- Connects a coolant hose to a die-cast aluminium housing, permanently.
- Housing side: a reamed seat 16 mm across and 12 mm deep, with a 30° lead-in over the outer 1 mm. The coolant passage opens at its inner end.
- Hose side: rubber hose of 14 mm bore, held by a clamp.
- Coolant at 2 bar, 3 at proof, which pushes outward on the seat's full area with 60 N.
- Housing and nipple swing together between -40 and 150 °C.
- No passage narrower than 10 mm.
- Two per housing, so 200,000 a year.

I turn it from 6061-T6 tube. Aluminium in aluminium grows at nearly the same rate, so a press fit stays tight when hot.

The fit holds and an O-ring seals. The inner end is a loose pilot, 15.84 mm across, with a 2 mm groove for a 13 x 1.5 ring; the groove's 13.6 mm floor gives 20% squeeze in the 16 mm seat. Behind it a 16.04 mm band is 0.04 mm tight, ample against 60 N, and its outer part is knurled to lock. The pilot enters first, so the ring is in place before the press starts to bite.

The step from 16 to 14 mm, level with the seat's mouth, gives the press tool a shoulder. Beyond it 26 mm of neck takes the hose, with a 15.4 mm bead behind which the clamp sits and a tapered nose. The bore is 10 mm, which leaves 1.8 mm of wall under the ring groove.

The part in FreeCAD (millimetres):

```python
"""Hose nipple."""

import FreeCAD as App
import Part
from FreeCAD import Vector

NIPPLE_D, NIPPLE_BORE, NIPPLE_L = 14, 10, 38  # for 14 x 22 coolant hose
NIPPLE_SEAT_D = 16
NIPPLE_SEAT = 12
NIPPLE_GROOVE = 13.6
NIPPLE_GROOVE_Z = (2, 4)
PRESS = 0.04


def turned(*points):
    """A body of revolution about z from (radius, z) points."""
    outline = [Vector(r, 0, z) for r, z in points]
    face = Part.Face(Part.makePolygon(outline + outline[:1]))
    return face.revolve(Vector(0, 0, 0), Vector(0, 0, 1), 360)


def ring(outside, inside, height):
    return Part.makeCylinder(outside / 2, height).cut(Part.makeCylinder(inside / 2, height))


def ring_groove(d, low, high):
    return ring(2 * d, d, high - low).translated(Vector(0, 0, low))


def nipple_profile():
    # Outside of the hose nipple from z = 0: a loose pilot that carries the ring, the press seat, a shoulder to press on, the hose's neck and bead
    pilot, seat, r, step = NIPPLE_SEAT_D / 2 - 0.08, (NIPPLE_SEAT_D + PRESS) / 2, NIPPLE_D / 2, NIPPLE_GROOVE_Z[1] + 0.5
    return [(pilot - 0.3, 0), (pilot, 1), (pilot, step), (seat, step + 0.5), (seat, NIPPLE_SEAT), (r, NIPPLE_SEAT),
            (r, NIPPLE_L - 8), (r + 0.7, NIPPLE_L - 6), (r + 0.7, NIPPLE_L - 4), (r - 0.6, NIPPLE_L)]


# An O-ring seals it; the knurl behind, which locks it, is drawn plain
nipple = turned((NIPPLE_BORE / 2, 0), *nipple_profile(), (NIPPLE_BORE / 2, NIPPLE_L))
nipple = nipple.cut(ring_groove(NIPPLE_GROOVE, *NIPPLE_GROOVE_Z))

result = nipple
Part.show(result)
```
